- Holds up the chest of a toy robot and takes the bolt on which the torso leans sideways.
- Datum: the bolt's axis, at the front face of the waist bracket that this part presses on.
- The bolt comes from behind: 9 mm thread, 3 mm pitch. It projects 15 mm forward of the datum face. No loose nut is wanted, and its coloured tip should show flush in front.
- Bracket ribs stand 15.2 mm apart around the axis and reach 6 mm forward.
- The chest leans forward 7 degrees. Its two bolts are 32 mm apart and 32 mm up the slope from the axis.
- A fixed bolt head, 15 mm across, stands 10.5 mm forward. Its top is 11 mm below the axis, and the torso should lean about 5 degrees before touching it.
- Clamping is 35 N. A child's screwdriver may reach 1 N m.
- 50,000 a year.

A plate on a post does both jobs: the post is the nut, and the plate meets the chest. The post is 15 mm long, so the bolt's tip ends flush. At 14 mm across it turns freely between the ribs and keeps a 2.35 mm wall around the bore.

The plate is 53 mm square and 2.5 mm thick, and leans 7 degrees on the post. Its lower edge stays just above the bolt head, so the torso can lean the 5 degrees asked before the edge touches, some 6 mm to one side. Two of its five holes take the chest's bolts.

The thread is a single turn near the post's base. Two core pins form it and pull out straight, so the HDPE moulding needs only a two-plate tool. I estimate that it strips at 1.1 N m, little above the screwdriver's worst, and this wants a test.

The model, in build123d:

```python
"""Waist plate. A square plate that leans on a post. The post stands on z = 0, the datum face, with z forward and y up. It is the long bolt's nut, and pinches the waist bracket against the strip behind it."""

from functools import cache
from math import radians, tan
from build123d import *

PITCH = 16
SPAN = 2 * PITCH  # between the plate's two rows of holes
HOLE = 9.5
WIDTH = 21
T = 2.5  # the plate, and each of the two pieces behind the post that the bolt passes through
EDGE_R = 0.8
CORE_DRAFT = 0.6
THREAD, LEAD, FLANK = 9, 3, 20
ROOT_D = 7
THREAD_PLAY, FLANK_PLAY = 0.3, 0.2  # on the diameter, and along the axis
NUT_TURN = 340  # degrees; the core pins shut on each other in the rest
LONG_BOLT_L = 20
NUT_H = 6.5
NUT_SINK = 0.4
POST_D = 14  # the threaded post behind the waist plate
CHEST_TILT = 7
ON_FLOOR = (Align.CENTER, Align.CENTER, Align.MIN)
LEAN = tan(radians(CORE_DRAFT))
RIDGE_START = Pos(0, 0, (NUT_H - LEAD * NUT_TURN / 360) / 2) * Rot(0, 0, -NUT_TURN / 2)  # the middle of the ridge lies on +x, at half of NUT_H
POST_L = LONG_BOLT_L - 2 * T
PLATE_FRONT = Pos(0, 0, POST_L) * Rot(CHEST_TILT, 0, 0)


def wound(corners, turn):
    """A section in x and z, swept from +x along that many degrees of the thread."""
    with BuildPart() as part:
        with BuildSketch(Plane.XZ):
            Polygon(*corners, align=None)
        with BuildLine():
            Helix(LEAD, LEAD * turn / 360, THREAD / 2)
        sweep(is_frenet=True)
    return part.part


def thread_section(inner, outer, play):
    """A trapezoid between two radii that fills half the lead and the given play, at the middle of the flanks that bear."""
    middle = (THREAD + ROOT_D + THREAD_PLAY) / 4
    a, b = (LEAD / 4 + play / 2 + (r - middle) * tan(radians(FLANK)) for r in (inner, outer))
    return [(inner, -a), (outer, -b), (outer, b), (inner, a)]


@cache
def nut_ridge():
    """The one turn of an inside thread, from RIDGE_START on."""
    return wound(thread_section((ROOT_D + THREAD_PLAY) / 2, HOLE / 2 + 0.2, -FLANK_PLAY / 2), NUT_TURN)


def bore_outline(length):
    """The half section of a threaded bore on z = 0: it is narrowest at the ridge, and sunk at both ends. The far end lies beyond the plate, so only the mouth at the post's base is sunk."""
    r = (THREAD + THREAD_PLAY) / 2
    low, high = r + NUT_H / 2 * LEAN, r + (length - NUT_H / 2) * LEAN
    return [(0, 0), (low + NUT_SINK, 0), (low, NUT_SINK), (r, NUT_H / 2), (high, length - NUT_SINK), (high + NUT_SINK, length), (0, length)]


size, r = SPAN + WIDTH, POST_D / 2
middle = PLATE_FRONT * Pos(0, PITCH, -T / 2)
with BuildPart() as part:
    with BuildSketch(middle * Pos(0, 0, -T)):
        RectangleRounded(size, size, WIDTH / 2)
    extrude(amount=2 * T, dir=(0, 0, 1))
    with Locations(middle):
        Box(2 * size, 2 * size, T, mode=Mode.INTERSECT)
    fillet([edge for face in part.faces().sort_by(SortBy.AREA)[-2:] for edge in face.edges()], EDGE_R)
    holes = [middle * place for place in GridLocations(PITCH, SPAN, 3, 2).local_locations]
    with Locations(*[hole.position for hole in holes if hole.position.Y > PITCH or abs(hole.position.X) > HOLE]):
        Cylinder(HOLE / 2, 2 * T, mode=Mode.SUBTRACT)
    Cone(r, r + POST_L * LEAN, POST_L - T / 2, align=ON_FLOOR)
    with BuildSketch(Plane.XZ):
        Polygon(*bore_outline(POST_L + T), align=None)
    revolve(axis=Axis.Z, mode=Mode.SUBTRACT)
    with Locations(RIDGE_START):
        add(nut_ridge())

result = part.part
```
